This is the front of a drone's body, and it carries both tilting propellers. Axes: x sideways, y aft, z up, in mm. At y −337 it meets the next section: 172 wide, z 62 to 203, corners of 18, whose 10 long lip enters ours. Above z 196 that section reaches forward to the cover, at y −341.

Each side takes a tilt block on an axis at y −483, z 160. Its 30 pilot ends at x ±82, a 17.6 spindle runs on from there and turns in a hole through our side, and two vertical M3 screws at x ±51.5, y −507 and −459, hold it down on faces at z 154. A propeller at x ±366 pulls 37 N, upward or forward.

A cover from y −541 to −341 lifts off above z 180, on six 6 × 3 magnets at x ±76, y −527, −446 and −365. A cooling plate, 104 × 84 × 2, lies flush in the belly at y −404, with M3 screws 6 in from its edges. Avionics stand on four M3 points at x ±58, y −440 and −364, z 130. Every M3 thread is a brass insert, 4 in diameter and 4 long. A 4 × 40 pitot tube faces forward. The inside needs cooling air. 40 a year.

The tilt blocks set the structure; the rest is a 1.2 mm shell. Pilot and screws are 27.5 mm apart, so 37 N at a lever of 287 mm becomes about 386 N at the screws and 423 N at the pilot.

In hover the screw end presses down, so it stands on two full-width frames, 2 mm thick, with a bead along the top of each. The pilot sits in a solid ring in the side wall, bored 30.3 mm and 6 mm deep. That gives 423 / (30 × 6) = 2.4 MPa, which is low for nylon. A saddle and gussets tie the ring to both frames, because the thin wall alone would twist.

I print it in PA12, standing on its nose. The powder comes out through the open aft end. Frame windows pass the leads. Shelves along the cover opening hold the magnets, brackets on the walls take the avionics, and four belly slots let air through.

The model, in build123d:

```python
"""Nose section."""

import math
from functools import cache
from build123d import *

BODY = [  # y, half width, top, belly, corner radius
    (-698, 22, 128, 122, 2.5), (-694, 33, 135, 116, 8), (-675, 49, 148, 101, 15), (-640, 66, 166, 82, 18),
    (-590, 80, 183, 69, 18), (-541, 86, 194, 64, 18), (-464, 86, 202, 62, 18), (-400, 86, 203, 62, 18),
    (-337, 86, 203, 62, 18), (-185, 86, 203, 62, 18), (0, 86, 203, 62, 18), (110, 86, 203, 68, 18),
    (150, 85, 202, 74, 18), (200, 83, 201, 83, 18), (280, 79, 199, 100, 18), (350, 71, 196, 118, 18),
    (410, 58, 190, 137, 17), (455, 40, 180, 154, 11), (468, 31, 175, 161, 6), (474, 25, 171, 165, 2.5)]
NOSE_Y = BODY[0][0]
BAY_Y = BODY[8][0]
SIDE_X, DECK_Z, BELLY_Z = BODY[9][1:4]
BODY_WALL, FRAME_T, SPIGOT_L, BOND = 1.2, 2, 10, 0.1  # BOND: glue line a side
SEAM = 0.4  # gap round the cover
COVER_Y, COVER_END, COVER_Z, COVER_RS, SHELF_X = BODY[5][0], BAY_Y - 4, 180, (8, 16), 74
BROW_Z = COVER_Z + COVER_RS[1]  # above it the strip behind the cover is part of the next section
COVER_MAGNETS = [(s * 76, y) for s in (1, -1) for y in (-527, -446, -365)]
MAGNET_D, MAGNET_H = 6, 3
INSERT_D = 4
PANEL_T, PANEL_EDGE = 2, 6  # flush belly panels, and their screws from the edge
COOLER_SIZE, COOLER_YS = (104, 84), (-404, -98)
PITOT_D, PITOT_L, PITOT_Z = 4, 40, 125  # flush in the tip of the nose
DECK_Y = -402
DECK_HOLES = (116, 76)
BRACKET_Z = 130
TILT_Y = -483
TILT_Z = 160
BLOCK_X = 48
BLOCK_L = 34
BLOCK_D = 30
FLANGE_T = 7
EAR_Y = 24
EAR_DROP = 6
SEAT_L, SADDLE_DROP, GUSSET_X = 6, 16, 60  # the block's seat in the nose, and the saddle and gussets that tie it to both frames
UP, DOWN = (Align.CENTER, Align.CENTER, Align.MIN), (Align.CENTER, Align.CENTER, Align.MAX)
CUT = Mode.SUBTRACT


def block(x0, x1, y0, y1, z0, z1):
    return Solid.make_box(abs(x1 - x0), abs(y1 - y0), abs(z1 - z0), Plane((min(x0, x1), min(y0, y1), min(z0, z1))))


def rod(a, b, d, past=0):
    """A round bar from a to b, running past both."""
    way = (Vector(b) - Vector(a)).normalized()
    level = Vector(0, 0, 1).cross(way) if abs(way.Z) < 0.9 else None
    return Solid.make_cylinder(d / 2, (Vector(b) - Vector(a)).length + 2 * past, Plane(Vector(a) - way * past, x_dir=level, z_dir=way))


def corners(w, h):
    return [(x * w / 2, y * h / 2) for x in (1, -1) for y in (-1, 1)]


def faired(rows, sizes, first=0, last=-1, pitch=14):
    """Rows at even steps from one row to another, on curves that never overshoot; sizes: the columns that are lengths."""
    steps = [max(abs(b[i] - a[i]) for i in sizes) for a, b in zip(rows, rows[1:])]
    rates = [[(v - u) / h for u, v in zip(a, b)] for a, b, h in zip(rows, rows[1:], steps)]
    slopes = [rates[0], *([2 * p * q / (p + q) if p * q > 0 else 0 for p, q in zip(a, b)] for a, b in zip(rates, rates[1:])), rates[-1]]
    start, end = sum(steps[:first]), sum(steps[:last % len(rows)])
    count, out = max(round((end - start) / pitch), 1), []
    for i in range(count + 1):
        s, k = start + (end - start) * i / count, 0
        while k < len(steps) - 1 and s > steps[k]:
            s, k = s - steps[k], k + 1
        t, h = s / steps[k], steps[k]
        out.append([(1 + 2 * t) * (1 - t) ** 2 * a + t * (1 - t) ** 2 * h * p + t * t * (3 - 2 * t) * b + t * t * (t - 1) * h * q
                    for a, b, p, q in zip(rows[k], rows[k + 1], slopes[k], slopes[k + 1])])
    return out


def body_section(y, half, top, belly, r):
    plane = Plane((0, y, (top + belly) / 2), (1, 0, 0), (0, -1, 0))
    outline = Wire.make_rect(2 * half, top - belly)
    return plane * outline.fillet_2d(r, outline.vertices())


@cache
def hull(y0, y1, inset=0):
    """The body between two of its stations, or the room that lies inset under its skin."""
    stations = [row[0] for row in BODY]
    rows = faired(BODY, range(4), stations.index(y0), stations.index(y1))
    sections = []
    for k, (y, half, top, belly, r) in enumerate(rows):
        a, b = rows[max(k - 1, 0)], rows[min(k + 1, len(rows) - 1)]
        dx, dt, db = (inset * math.hypot(1, (b[i] - a[i]) / (b[0] - a[0])) for i in (1, 2, 3))
        sections.append(body_section(y, half - dx, top - dt, belly + db, r - max(dx, dt, db)))
    return Solid.make_loft(sections)


def frame(y, top, *windows):
    """A bulkhead up to top, with windows (x, z, width, height)."""
    with BuildPart() as plate:
        with BuildSketch(Plane.XZ.offset(-y)):
            with Locations((0, top)):
                Rectangle(2 * SIDE_X, top, align=(Align.CENTER, Align.MAX))
            for x, z, w, h in windows:
                with Locations((x, z)):
                    RectangleRounded(w, h, 8, mode=CUT)
        extrude(amount=FRAME_T / 2, both=True)
    return plate.part


def panel_screws(size, y=0):
    return [(a, y + b) for a, b in corners(size[0] - 2 * PANEL_EDGE, size[1] - 2 * PANEL_EDGE)]


def panel_rim(size, y):
    with BuildPart() as rim:
        with BuildSketch(Plane.XY.offset(BELLY_Z)):
            with Locations((0, y)):
                RectangleRounded(size[0] + 4, size[1] + 4, PANEL_EDGE + 2)
        extrude(amount=PANEL_T + 1.6)
        with Locations(*[(a, b, BELLY_Z) for a, b in panel_screws(size, y)]):
            Cylinder(4.5, PANEL_T + 6, align=UP)
    return rim.part


def panel_opening(size, y):
    with BuildPart() as opening:
        with BuildSketch(Plane.XY.offset(BELLY_Z)):
            with Locations((0, y)):
                Rectangle(size[0] - 9, size[1] - 9)
            with Locations(*panel_screws(size, y)):
                Rectangle(11, 11, mode=CUT)
                Circle(INSERT_D / 2)
        extrude(amount=10)
        with BuildSketch(Plane.XY.offset(BELLY_Z + PANEL_T)):
            with Locations((0, y)):
                RectangleRounded(size[0] + 0.6, size[1] + 0.6, PANEL_EDGE + 0.3)
        extrude(amount=-PANEL_T - 1)
    return opening.part


def louvres(y, z):
    """Cooling slots in the belly"""
    with BuildPart() as slots:
        with BuildSketch(Plane.XY.offset(z)):
            with Locations((0, y)), GridLocations(12, 0, 4, 1):
                SlotOverall(28, 4, rotation=90)
        extrude(amount=12, both=True)
    return slots.part


def deck_holes():
    return [(a, DECK_Y + b) for a, b in corners(*DECK_HOLES)]


def ear_holes():
    return [(a, TILT_Y + b) for a, b in corners(2 * BLOCK_X + FLANGE_T, 2 * EAR_Y)]


@cache
def nose_room():
    return hull(BODY[1][0], BAY_Y, BODY_WALL)


def cover_outline(gap):
    """The forward cover's opening seen from the side, less a gap."""
    with BuildPart() as outline:
        with BuildSketch(Plane.YZ) as side:
            with Locations(((COVER_Y + COVER_END) / 2, COVER_Z - SEAM + gap)):
                Rectangle(COVER_END - COVER_Y - 2 * gap, 40, align=(Align.CENTER, Align.MIN))
            for end, r in zip((0, -1), COVER_RS):
                fillet(side.vertices().group_by(Axis.Y)[0].sort_by(Axis.X)[end], r - gap)
        extrude(amount=100, both=True)
    return outline.part


ear_z, shelf_z, seat_x = TILT_Z - EAR_DROP, COVER_Z - SEAM, BLOCK_X + BLOCK_L
with BuildPart() as fittings:
    add(frame(COVER_Y - FRAME_T / 2 - 0.5, DECK_Z, (0, 128, 136, 98)))
    for y in (TILT_Y - EAR_Y, TILT_Y + EAR_Y):
        add(frame(y, ear_z, (0, 108, 76, 60), (64, 89, 22, 18), (-64, 89, 22, 18)))
        add(block(-SIDE_X, SIDE_X, y - 3, y + 3, ear_z - 5, ear_z))  # a bead: in cruise the two blocks push against each other through the front one, and pull on each other through the aft one
        with BuildSketch(Plane.XZ.offset(-y)):
            Polygon((GUSSET_X, ear_z), (SIDE_X, ear_z), (SIDE_X, shelf_z - 2), (SHELF_X, shelf_z - 2), align=None)
            mirror(about=Plane.YZ)
        extrude(amount=FRAME_T / 2, both=True)
    with Locations(*[(x, y, ear_z) for x, y in ear_holes()]):
        Cylinder(4.5, 14, align=DOWN)
    for s in (1, -1):
        add(rod((s * (seat_x - SEAT_L), TILT_Y, TILT_Z), (s * SIDE_X, TILT_Y, TILT_Z), BLOCK_D + 6))
        add(block(s * (seat_x - SEAT_L), s * SIDE_X, TILT_Y - EAR_Y, TILT_Y + EAR_Y, TILT_Z - SADDLE_DROP, TILT_Z))
        add(block(s * SHELF_X, s * SIDE_X, COVER_Y - 1, BAY_Y - SPIGOT_L - 1, shelf_z - 2, shelf_z))
    for x, y in COVER_MAGNETS:
        add(block(math.copysign(71, x), math.copysign(SIDE_X, x), y - 5, y + 5, shelf_z - 5, shelf_z))
    for x, y in deck_holes():
        add(block(x - math.copysign(5, x), math.copysign(SIDE_X, x), y - 4.5, y + 4.5, BRACKET_Z - 7, BRACKET_Z))
    add(panel_rim(COOLER_SIZE, COOLER_YS[0]))
    add(rod((0, NOSE_Y, PITOT_Z), (0, NOSE_Y + 24, PITOT_Z), PITOT_D + 3.5))
with BuildPart() as room:
    add(nose_room())
    add(fittings.part, mode=CUT)
with BuildPart() as nose:
    add(hull(NOSE_Y, BAY_Y))
    add(room.part, mode=CUT)
    add([cover_outline(0), block(-100, 100, COVER_END - 1, BAY_Y + 1, BROW_Z, DECK_Z + 1)], mode=CUT)
    add(panel_opening(COOLER_SIZE, COOLER_YS[0]), mode=CUT)
    add(louvres(-585, 69), mode=CUT)
    add(rod((-seat_x, TILT_Y, TILT_Z), (seat_x, TILT_Y, TILT_Z), BLOCK_D + 0.3), mode=CUT)  # pilots of the tilt blocks
    add(rod((-100, TILT_Y, TILT_Z), (100, TILT_Y, TILT_Z), 19.5), mode=CUT)
    add(rod((0, NOSE_Y, PITOT_Z), (0, NOSE_Y + PITOT_L, PITOT_Z), PITOT_D + 2 * BOND, 1), mode=CUT)
    with Locations(*[(x, y, ear_z) for x, y in ear_holes()], *[(x, y, BRACKET_Z) for x, y in deck_holes()]):
        Cylinder(INSERT_D / 2, 8, align=DOWN, mode=CUT)
    with Locations(*[(x, y, shelf_z) for x, y in COVER_MAGNETS]):
        Cylinder(MAGNET_D / 2 + BOND, MAGNET_H, align=DOWN, mode=CUT)

result = nose.part
```
